- Clamps a motor stator onto its mandrel while it is wound, and anchors the start of the wire.
- Datum: the stator's top face, on its axis.
- The stator's bore is 17 mm. Solid iron runs from there to 23 mm across, and the coils lie outside that.
- The mandrel's nose is 8.8 mm across and rises 2.4 mm above the datum. An M4 thread lies on the axis below.
- A screw head on the axis needs an 8 mm seat and is 3.1 mm high.
- Guide blades come within 11 mm of the axis above the stator. They must not touch.
- The 0.25 mm wire may pull its anchor with 4 N.
- Opened about 20 times a day with one tool.
- 20 a year.

The blades limit the diameter. At 20.5 mm the cap stays 0.75 mm clear of them and still presses on a ring of solid iron from 17 to 20.5 mm, inside the coils.

A 9 mm pilot, 2.6 mm deep, centres it on the mandrel's nose and leaves 0.2 mm above the nose, so the clamping force goes into the stator. One screw through a 4.5 mm hole holds everything.

It is printed in PETG, standing on the clamping face. The pilot closes to the screw hole through a 45 degree cone, which prints without support. Above the cone, 3.1 mm of solid floor carries the screw head.

The top is a 17.2 mm well, 8 mm deep, which makes the cap 16 mm tall and easy to grip. A 2 mm hole crosses its 1.65 mm walls at 12 mm height, about level with the top of the screw head. The wire's start is tied there.

CAD program (CadQuery, mm):

```python
"""Mandrel cap."""

import cadquery as cq

CLEAR = {2: 2.4, 3: 3.4, 4: 4.5, 5: 5.5, 8: 9}  # clearance holes by thread
MANDREL_PILOT = 9
CAP_D, CAP_H, CAP_BORE, CAP_FLOOR, CAP_TIE = 20.5, 16, 17.2, (2.6, 8), 12

lead_in = 0.3
floor_lead_in = (MANDREL_PILOT - CLEAR[4]) / 2

cap = (
    cq.Workplane("XZ")
    .polyline(
        [
            (MANDREL_PILOT / 2 + lead_in, 0),
            (CAP_D / 2, 0),
            (CAP_D / 2, CAP_H),
            (CAP_BORE / 2, CAP_H),
            (CAP_BORE / 2, CAP_FLOOR[1]),
            (CLEAR[4] / 2, CAP_FLOOR[1]),
            (CLEAR[4] / 2, CAP_FLOOR[0] + floor_lead_in),
            (MANDREL_PILOT / 2, CAP_FLOOR[0]),
            (MANDREL_PILOT / 2, lead_in),
        ]
    )
    .close()
    .revolve(360, (0, 0, 0), (0, 1, 0))
)

# the wire's start is tied here
tie = cq.Workplane("XZ", origin=(0, 0, CAP_TIE)).circle(2 / 2).extrude(CAP_D, both=True)

result = cap.cut(tie)
```
